When someone pushes a robotic finger shut, its 0.5 mm tendon goes slack and can jump off the spool. Prevent that, on five servos per hand, 500 pieces a year.

Measure heights from the underside of the servo's ears, along its output. The case ends at 6.8. On it stands a round collar, 11.6 mm across, up to 10.8, with a gear cover 5.6 mm wide beside it. The horn's hub is 7.2 mm across. The spool is 19.2 mm across, lies between 12.5 and 16.5, and has its groove at 14.5, where the tendon runs at 8.5 mm radius. On its horn it has 0.15 mm of play a side.

The tendon leaves upward, on the left of some spools and on the right of others. Three run straight up, and two lean about 10° inward, over their spool. It has to be threaded with everything in place. Other tendons cross in front at height 20, and the nearest spool's axis is 26 mm away. There is no room for extra screws on the servo.

A slack tendon stays in its groove if the gap round the spool is smaller than the tendon. I put a cup round the spool with a bore of 19.8 mm, which leaves 0.3 mm against the tendon's 0.5 when both are centred. With the spool 0.15 mm off on its horn and the cup 0.05 mm off on the collar, one side opens to 0.5 mm, and the tendon can slip in. So a strip of 0.25 mm film is laid round the spool while its screw is tightened, and then drawn out. That keeps the gap to 0.45 mm at most, and a 0.5 mm wire must enter it nowhere. The wall is 1 mm, so the cup is 21.8 mm across and clears its neighbour.

It needs no screws. A skirt, bored to 11.7 mm, centres it on the servo's collar, and a slot 5.7 mm wide fits over the gear cover and keeps it from turning. The spool above holds it on, 0.4 mm over its floor. The floor is cut down to a hub and four spokes.

The tendon leaves through a slot 1.6 mm high, from 5° to 58° above the side. A tendon that runs straight up crosses the wall at 31° to 39°, and one that leans 10° inward at 41° to 49°, both within it. There is a slot on each side, so one piece serves left and right. At this size and shape it is sintered in nylon, with the cup up.

The model, in build123d:

```python
"""Spool guard. Closes the spool's groove, so that a slack tendon stays in it. It is centred on the servo's collar, keyed by the gear cover and kept on by the spool; +y is up."""

from build123d import *

UP = (Align.CENTER, Align.CENTER, Align.MIN)
PLAY = 0.2
CASE_UP = 6.8
COLLAR_D, COLLAR_H, GEAR_COVER_D = 11.6, 4, 5.6
COLLAR_TOP = CASE_UP + COLLAR_H
HORN_HUB_D = 7.2
SPOOL_FLANGE_D = 19.2
SPOOL_T = 4
GROOVE_Z = 14.5
GUARD_GAP, GUARD_T, GUARD_SLOT, GUARD_EXIT = 0.3, 1, 1.6, (5, 58)  # the gap is less than the tendon; the exit in degrees above the spool's side

bore, floor = SPOOL_FLANGE_D / 2 + GUARD_GAP, GROOVE_Z - SPOOL_T / 2 - 2 * PLAY
with BuildPart() as part:
    with BuildSketch(Plane.XY.offset(COLLAR_TOP)):
        Circle(bore + GUARD_T)
    extrude(amount=GROOVE_Z + SPOOL_T / 2 - COLLAR_TOP)
    with Locations((0, 0, floor)):
        Cylinder(bore, SPOOL_T + 1, align=UP, mode=Mode.SUBTRACT)
    with BuildSketch(Plane.XY.offset(COLLAR_TOP)):  # the skirt
        Circle(COLLAR_D / 2 + 1.5)
        Circle(COLLAR_D / 2 + 0.05, mode=Mode.SUBTRACT)
        Rectangle(GEAR_COVER_D + 0.1, 2 * COLLAR_D, mode=Mode.SUBTRACT)
    extrude(amount=1 - COLLAR_H)
    with BuildSketch(Plane.XY.offset(COLLAR_TOP)):  # the floor is a hub with four spokes
        Circle(bore - 0.8)
        Circle(COLLAR_D / 2 + 1.7, mode=Mode.SUBTRACT)
        Rectangle(2 * bore, 3, mode=Mode.SUBTRACT)
        Rectangle(3, 2 * bore, mode=Mode.SUBTRACT)
        Circle(HORN_HUB_D / 2 + 0.5)
    extrude(amount=floor - COLLAR_TOP, mode=Mode.SUBTRACT)
    for start in (GUARD_EXIT[0], 180 - GUARD_EXIT[1]):  # an exit on each side, for spools of either hand; the tendon is threaded through it
        with BuildSketch(Plane.XZ.rotated((0, 0, start))):
            with Locations((bore, GROOVE_Z)):
                Rectangle(4 * GUARD_T, GUARD_SLOT)
        revolve(axis=Axis.Z, revolution_arc=GUARD_EXIT[1] - GUARD_EXIT[0], mode=Mode.SUBTRACT)

result = part.part
```
